- Outlet of a silicone shut-off valve: the valve's needle closes on it, and the dispensing needle hangs from it.
- Datum: valve axis and the valve body's lower face; mm.
- Body: M10 x 1 thread from 2 to 10 up, with a recess 10.9 across and 2 deep at its mouth for an 8 x 1.5 O-ring.
- Closing cone: 90 degrees included, tip 1.5 across and 0.5 below the seat's face, which lies 8 up. It presses with up to 160 N.
- Dispensing needle: 1.6 bore, 6% Luer socket, 4 at the small end, which lies 20 down. A nut with M10 x 1 thread locks it.
- Glue at 2.8 bar. It must come out for cleaning with a spanner.
- For 300 valves a year, plus spares.

This piece wears and clogs, so it screws out of the valve by itself. It is turned from 303 stainless, which silicone and solvents leave alone and which takes a clean edge, and then passivated.

The cone closes on the sharp edge of a 2.5 mm bore: at 0.5 mm up from its 1.5 mm tip it is just 2.5 mm thick. A line contact seals paste with little force, and the glue's pressure on the bore's area comes to only 0.28 x 4.9 = 1.4 N. The bore is wider than the needle's 1.6 mm, so the needle sets the flow. Its 28 mm length holds 137 mm³ of glue that the valve cannot shut in, which may string a little.

A 14 mm flange stops against the body. Above it an undercut of 8.5 mm holds the O-ring and squeezes it from 1.5 to 1.2 mm. Two flats give 12 mm for the spanner. Below are the nut's thread and the taper, 7.5 mm long.

The model, in CadQuery:

```python
"""Valve seat. z = 0 is the small end of the taper, 20 below the valve body's lower face; z points up."""

import cadquery as cq

VALVE_Z = 300
SEAT_THREAD = 10
GLAND_W = 2
UNDERCUT = 1.5
SEAT_Z, SEAT_D, SEAT_H, SEAT_FLANGE, SEAT_BORE, LUER_D, LUER_L = 280, 14, 28, 15, 2.5, 4, 7.5  # 6% Luer taper
SEAT_OUTSIDE = [
    (LUER_D, 0),
    (LUER_D + 0.06 * LUER_L, LUER_L),
    (SEAT_THREAD - 2, LUER_L),
    (SEAT_THREAD, LUER_L + 1),
    (SEAT_THREAD, SEAT_FLANGE - GLAND_W),
    (SEAT_THREAD - UNDERCUT, SEAT_FLANGE - GLAND_W),
    (SEAT_THREAD - UNDERCUT, SEAT_FLANGE),
    (SEAT_D, SEAT_FLANGE),
    (SEAT_D, VALVE_Z - SEAT_Z),
    (SEAT_THREAD - UNDERCUT, VALVE_Z - SEAT_Z),
    (SEAT_THREAD - UNDERCUT, VALVE_Z - SEAT_Z + GLAND_W),
    (SEAT_THREAD, VALVE_Z - SEAT_Z + GLAND_W),
    (SEAT_THREAD, SEAT_H - 0.7),
    (SEAT_THREAD - 1.4, SEAT_H),
]

inside = [(SEAT_BORE, 0), (SEAT_BORE, SEAT_H)]

piece = (
    cq.Workplane("XZ")
    .polyline([(d / 2, z) for d, z in SEAT_OUTSIDE + inside[::-1]])
    .close()
    .revolve(360, (0, 0, 0), (0, 1, 0))
)

# two flats across the flange, each 1 deep
flats = (
    cq.Workplane("XY", origin=(0, 0, SEAT_FLANGE + 2.5))
    .pushPoints([(-SEAT_D / 2, 0), (SEAT_D / 2, 0)])
    .box(2, 20, 9)
)

result = piece.cut(flats)
```
